A blast cabinet draws fresh air through a vent in its rear wall while the user's vacuum cleaner pulls at the other side. Design the cover that sits over this vent on the inside: air must come in freely, but grit that flies about the chamber must not get out. The wall is flat, upright steel. The vent has a rubber ring with a 58 mm bore; its lip is 70 mm across and stands 2.5 mm into the chamber. Measured from the vent's axis, the wall is free for 100 mm to each side, 85 mm above and 350 mm below. The part carries no load but its own weight and stray grit, and grit must not collect in it. The user never removes it. We build 3,000 cabinets a year, with one vent each.

Grit flies straight, while air can turn. So the cover is a channel that is shut at the top and open at the bottom, and the air has to turn down through it. It is folded from laser-cut DC01 steel, 1.2 mm thick.

The channel is 100 mm wide and stands 30 mm off the wall. Inside, that leaves 97.6 × 28.8 = 2,810 mm², a little more than the 2,640 mm² of the 58 mm bore, so the channel is no narrower than the vent. It ends 250 mm below the vent's axis: a grain that enters from below must climb about 220 mm to reach the bore, and what fails falls out again.

The folded lid comes within 0.2 mm of the wall, and the sides reach up to it. Two feet stand out some 15 mm for spot welds to the wall. Powder coating follows the welding.

The model, in CadQuery:

```python
"""Baffle. A channel over the vent, shut at the top and open at the bottom.

Up is -Y; the wall is at z = -30, and the vent's axis at x = 0, y = -100.
"""

from math import sqrt
import cadquery as cq

SHEET = 1.2
BEND = 2 * SHEET  # what a square bend takes off a panel's edge
BAFFLE_W, BAFFLE_H, BAFFLE_L, BAFFLE_FOOT = 100, 30, 300, 16


def hat(width, height, length, foot, t):
    """A channel with two feet, which stand on z = -height."""
    side, tip = width / 2, width / 2 - t + foot
    return (
        cq.Workplane("XZ")
        .moveTo(0, 0)
        .lineTo(side - 2 * t, 0)
        .tangentArcPoint((side, -2 * t), relative=False)
        .lineTo(side, 2 * t - height)
        .tangentArcPoint((side + t, t - height), relative=False)
        .lineTo(tip, t - height)
        .lineTo(tip, -height)
        .lineTo(side + t, -height)
        .tangentArcPoint((side - t, 2 * t - height), relative=False)
        .lineTo(side - t, -2 * t)
        .tangentArcPoint((side - 2 * t, -t), relative=False)
        .lineTo(0, -t)
        .close()
        .extrude(length / 2, both=True)
        .edges("|Z")
        .edges(">X")
        .fillet(3)
        .mirror("YZ", union=True)
    )


half, top = BAFFLE_W / 2, -BAFFLE_L / 2
baffle = hat(BAFFLE_W, BAFFLE_H, BAFFLE_L, BAFFLE_FOOT, SHEET)

# the lid: a bend off the channel's top edge and the wall below it
c = sqrt(0.5)
lid_bend = (
    cq.Workplane("YZ")
    .moveTo(top, 0)
    .threePointArc((top - BEND * c, BEND * c - BEND), (top - BEND, -BEND))
    .lineTo(top - SHEET, -BEND)
    .threePointArc((top - SHEET * c, SHEET * c - BEND), (top, -SHEET))
    .close()
    .extrude(half - BEND, both=True)
)
lid = cq.Workplane("XY", origin=(0, top - BEND, 0.2 - BAFFLE_H)).box(
    BAFFLE_W, SHEET, BAFFLE_H - BEND - 0.2, centered=(True, False, False)
)

# the sides reach up to the lid
sides = (
    cq.Workplane("XY", origin=(0, top - SHEET + 0.2, BEND + 0.5 - BAFFLE_H))
    .pushPoints([(half - SHEET / 2, 0), (SHEET / 2 - half, 0)])
    .box(SHEET, SHEET - 0.2, BAFFLE_H - 2 * (BEND + 0.5), centered=(True, False, False))
)

result = baffle.union(lid_bend).union(lid).union(sides)
```
